The recorder's lower case has two long walls and a 2 mm sheet plate at each end. This part joins them and fills the corner. One kind must serve all four corners, 1,200 a year.

Datum: outer edge of the wall's end, at mid-height; x toward the plate, y negative inward, z up.

- Wall: 63 mm high, with M3 threads 10 mm deep at y = -9, z = ±26.
- Plate: inner face at x = 17. The visible corner runs back in a line to y = -5 at x = 19.
- Left plate: 3 mm pins standing 6 mm proud, at y = -26.5, z = ±24.
- Right plate: M3 x 6 screws at y = -26.5, z = ±16.
- Inward of y = -24, a moving screw head comes out to x = 12.3.

Lifting the 13 kg recorder by two corners puts 65 N on one. Indoor use. The recorder runs on 230 V mains; this part and the walls are earthed through bare metal under the screw heads and on the mating faces.

Everything here is constant over the height except the holes, so I saw 63 mm lengths from a 6063 extrusion and paint them. The faces against the wall and the plate, the counterbores and all holes are masked: paint there would break the earth path and tighten the pin holes.

The body fills the corner from the wall's end to the plate and slopes back on the outside. A 4 mm leg reaches inward along the plate to y = -32. It starts at x = 13, clear of the moving screw head. The pins pass right through it in 3.1 mm holes, and the right plate's screws get 4 mm of thread.

Two M3 x 12 screws go into the wall. Their heads sit in 6 mm counterbores 13 mm deep. That leaves 4 mm under each head and 8 mm of screw in the wall's thread.

Both hole patterns are symmetrical about mid-height. Turned end for end, the same piece fits the opposite hand.

The 65 N on two pins is 65 / (2 x 7.1 mm²) = 4.6 MPa in shear.

CAD program (CadQuery, mm):

```python
"""Corner post. Alike at both ends, so that it fits all four corners. The origin is the outer edge of the wall's end."""

import cadquery as cq

CLEAR = {2: 2.4, 2.5: 2.9, 3: 3.4, 4: 4.5, 6: 6.6}
COUNTERBORE = 6
SIDES = (1, -1)
HALF_L, HALF_W = 278, 204
BASE = 10  # height of the feet
SEAM = 73
WALL = 2
CORNER_L, CORNER_BACK = 19, 5
RAIL_END = HALF_L - CORNER_L
END_IN = HALF_L - WALL
PORT_Y = 195
PORT_DZ = 26
POST_IN, POST_LEG_Y, POST_LEG_T = 183, 172, 4
STUD_Y, STUD_DZ, STUD_HOLE, WALL_SCREW_DZ = 177.5, 24, 3.1, 16  # pins of the left end plate, screws of the right one


length, inner, leg = END_IN - RAIL_END, POST_IN - HALF_W, POST_LEG_Y - HALF_W
post = (
    cq.Workplane("XY")
    .polyline([(0, 0), (length, -CORNER_BACK * length / CORNER_L), (length, leg), (length - POST_LEG_T, leg),
               (length - POST_LEG_T, inner), (0, inner)])
    .close()
    .extrude((SEAM - BASE) / 2, both=True)
)
for x, y, radius in ((0, 0, 0.5), (length - POST_LEG_T, leg, 0.5), (length - POST_LEG_T, inner, 1), (0, inner, 0.5)):
    post = post.edges(cq.selectors.NearestToPointSelector((x, y, 0))).fillet(radius)

post = (
    post.copyWorkplane(cq.Workplane("YZ", origin=(length, 0, 0)))
    .pushPoints([(PORT_Y - HALF_W, s * PORT_DZ) for s in SIDES])
    .cboreHole(CLEAR[3], COUNTERBORE, length - 4)
)
for d, dz in ((STUD_HOLE, STUD_DZ), (3, WALL_SCREW_DZ)):
    post = (
        post.copyWorkplane(cq.Workplane("YZ", origin=(length, 0, 0)))
        .pushPoints([(STUD_Y - HALF_W, s * dz) for s in SIDES])
        .hole(d, POST_LEG_T)
    )

result = post
```
